A carrier's rack plate turns on a narrow drum. This part spreads the plate's load into the drum. Datum: the turning axis and the drum's top face.

- Drum below: 204 mm outside, with a centring spigot 163.9 mm in diameter and 3 high. Eight M8 bolts go down through it on a 186 mm circle, the first at 22.5°; their heads lie on top of this part.
- Plate above: eight M10 countersunk screws on a 380 mm circle, the first at 22.5°, reach 11.5 mm below its underside. They can only be driven from above. A pocket in the plate, 210 mm across, clears the bolt heads.
- A camera looks up through the middle; keep 110 mm free.
- A guard ring of 190 mm radius stands 4 mm below the drum's top face and must not be touched.
- Height available: 10 mm.
- Load: 3.1 kN, at worst through two neighbouring M10 screws.

Nobody can hold a nut under the plate, so the M10 threads are cut in this part itself. That asks for steel of useful thickness. At 10 mm there is one diameter of thread, and the screw tips stand out 1.5 mm, which leaves 2.5 to the guard ring.

The same 10 mm carries the load. With two screws taking everything, each bends a spoke between two windows, worst where it is 59 mm wide: 1,550 N × 66 mm / (59 × 10² / 6) = 104 MPa. S235 allows that.

The outside is 404 mm, which leaves 12 mm from screw centre to edge. A 164.3 mm hole drops over the drum's spigot and keeps the camera's view open.

Eight 56 mm windows sit between the lines of the screws, where they leave spokes 55 mm wide. They save 1.5 kg. Laser cutting makes them at little cost; the holes are then drilled and tapped in a jig.

CAD program (FreeCAD, mm):

```python
"""Disc."""

import math
import FreeCAD as App
import Part
from FreeCAD import Vector

TOP_CIRCLE = 380
TOP_SCREWS = 8
TOP_START = 22.5
RING_REGISTER = 164
OUTER_CIRCLE = 186
RING_SCREWS = 8
DISC_D, DISC_T, DISC_WINDOW, DISC_WINDOWS = 404, 10, 56, 290
CLEAR = {3: 3.4, 4: 4.5, 5: 5.5, 6: 6.6, 8: 9, 10: 11}


def polar(r, angle):
    return r * math.cos(math.radians(angle)), r * math.sin(math.radians(angle))


def ring(circle, count, start=0):
    return [polar(circle / 2, start + 360 * k / count) for k in range(count)]


PLATE_SCREWS = ring(TOP_CIRCLE, TOP_SCREWS, TOP_START)


def cylinders(places, d):
    return [Part.makeCylinder(d / 2, DISC_T, Vector(x, y, 0)) for x, y in places]


OUTER_SCREWS = ring(OUTER_CIRCLE, RING_SCREWS, TOP_START)

disc = Part.makeCylinder(DISC_D / 2, DISC_T)
holes = [Part.makeCylinder(RING_REGISTER / 2 + 0.15, DISC_T)]
holes += cylinders(OUTER_SCREWS, CLEAR[8])
holes += cylinders(ring(DISC_WINDOWS, TOP_SCREWS), DISC_WINDOW)
holes += cylinders(PLATE_SCREWS, 10)

result = disc.cut(holes)
Part.show(result)
```
